Anglers will stand a fishing rod in this part while the winch beside it does its work. Rod butts are up to 35 mm thick, and the part should guide at least 220 mm of them; the rod's reel rests on the upper rim. A steel band 50.8 mm wide grips it round a 48 mm outside diameter, with the band's middle 107 mm above the part's lower end. A bent rod pulls sideways at the upper rim with 210 N. Rain and spray must run straight out. The rim mustn't cut into cork or foam handles. It stands in full sun and gets knocked about. We build 12,000 winches a year, with one each.

The band sets the outside at 48 mm, and the butts need more than 35 mm inside, so there is room for a thick wall in a cheap, tough plastic. I choose polypropylene, injection moulded. It must be an impact copolymer, coloured with carbon black and UV-stabilised, because plain polypropylene turns brittle in the sun and would then crack when knocked.

The tube is 248 mm long and open at both ends, so water falls through. Two tapered cores meet in the middle: the bore is 42 mm at the ends and 39.4 mm at its narrowest, still 4 mm over the largest butt. This also puts the thickest wall, 4.3 mm, next to the band, where it is needed. Just above the band the rod bends the tube with 210 × 0.113 = 24 N·m, which gives only 4 MPa.

The upper rim has a rounded bead, 59.5 mm across and 6 mm high, and a 5 mm radius leads into the bore, so handles meet no edge. A full round bead would be too thick to mould well.

CAD program (CadQuery, mm):

```python
"""Rod tube."""

from math import radians, tan
import cadquery as cq

DRAFT = 0.6
TUBE_D = 48
TUBE_BORE = 42
TUBE_L = 248
BEAD_D, BEAD_H = 59.5, 6  # a round bead would be too thick to mould

bead = (
    cq.Workplane("XY", origin=(0, 0, TUBE_L - BEAD_H))
    .circle(BEAD_D / 2)
    .extrude(BEAD_H)
    .edges("%CIRCLE")
    .fillet(BEAD_H / 2 - 0.1)
)

# the bore is drafted from both ends and narrowest at mid-length
waist_r = TUBE_BORE / 2 - TUBE_L / 2 * tan(radians(DRAFT))
bore = (
    cq.Workplane("XZ")
    .polyline([
        (0, 0),
        (TUBE_BORE / 2, 0),
        (waist_r, TUBE_L / 2),
        (TUBE_BORE / 2, TUBE_L),
        (0, TUBE_L),
    ])
    .close()
    .revolve(360, (0, 0, 0), (0, 1, 0))
)

tube = cq.Workplane("XY").circle(TUBE_D / 2).extrude(TUBE_L).union(bead).cut(bore)
tube = tube.faces(">Z").edges(cq.selectors.RadiusNthSelector(0)).fillet(5)
tube = tube.faces("<Z").edges().chamfer(1)

result = tube
```
